- The part closes the rear of the controller case in a wafer dryer. Inside are mains circuits, a 25 W power supply, the motor's thyristors and a brake resistor. Their heat must leave by natural draught, and no finger may reach in.
- Datum: middle of the opening's top edge. The opening is 252 mm wide and 204 mm high, with inside bends of 2 mm radius at its lower corners.
- Two level rails, 10 mm square, run across it, centred 5 and 192 mm below the datum. Each has M3 threads 60 mm left and right of the middle.
- The rails' faces lie 1.5 mm inside the case's edge, and nothing should stand out past that edge except screw heads.
- The power supply ends 3 mm in front of the rails' faces.
- It carries only its own weight and comes off for service.
- Dry clean-room air; 200 a year.

Natural draught needs a low inlet and a high outlet, so the lid has two rows of slots with their centres 140 mm apart. Each row has 17 upright slots of 22 x 2.5 mm. Together they open 34 x 54 = 1,800 mm², and 2.5 mm is too narrow for a finger. The rows stay 9 mm clear of the upper rail and 6 mm clear of the lower one, so no slot is blocked.

The lid is laser-cut from 1.5 mm 5052 sheet. That thickness brings it flush with the case's edge. It stays flat, because the power supply leaves only 3 mm behind it.

At 251 x 203.5 mm it drops into the opening with 0.5 mm at each side and at the bottom. Corners of 3 mm radius clear the case's bends. Four 3.4 mm holes take M3 screws into the rails.

The part in CadQuery (millimetres):

```python
"""Rear lid."""

import cadquery as cq

CLEAR = {3: 3.4, 3.5: 3.9, 4: 4.5, 5: 5.5, 6: 6.6, 8: 9}
CASE_X = 128
CASE_T = 2
CASE_H = 208
RAIL_W = 10
LID_T = 1.5
LID_SCREW_X = 60
LID_VENT, LID_VENT_PITCH, LID_VENTS, LID_VENT_DROPS = (22, 2.5), 12, 17, (30, 170)
SIDES = (-1, 1)

RAIL_X = CASE_X - CASE_T
RAIL_ZS = (-CASE_T - RAIL_W / 2, 2 * CASE_T + RAIL_W - CASE_H)
LID_SCREWS = [(a * LID_SCREW_X, z + CASE_T) for a in SIDES for z in RAIL_ZS]

high = CASE_H - 2 * CASE_T - 0.5
vents = [
    ((i - (LID_VENTS - 1) / 2) * LID_VENT_PITCH, -drop)
    for drop in LID_VENT_DROPS
    for i in range(LID_VENTS)
]

result = (
    cq.Workplane("XY", origin=(0, -high / 2, 0))
    .box(2 * RAIL_X - 1, high, LID_T, centered=(True, True, False))
    .edges("|Z")
    .fillet(3)
    .faces(">Z")
    .workplane(origin=(0, 0, LID_T))
    .pushPoints(LID_SCREWS)
    .hole(CLEAR[3])
    .pushPoints(vents)
    .slot2D(*LID_VENT, angle=90)
    .cutThruAll()
)
```
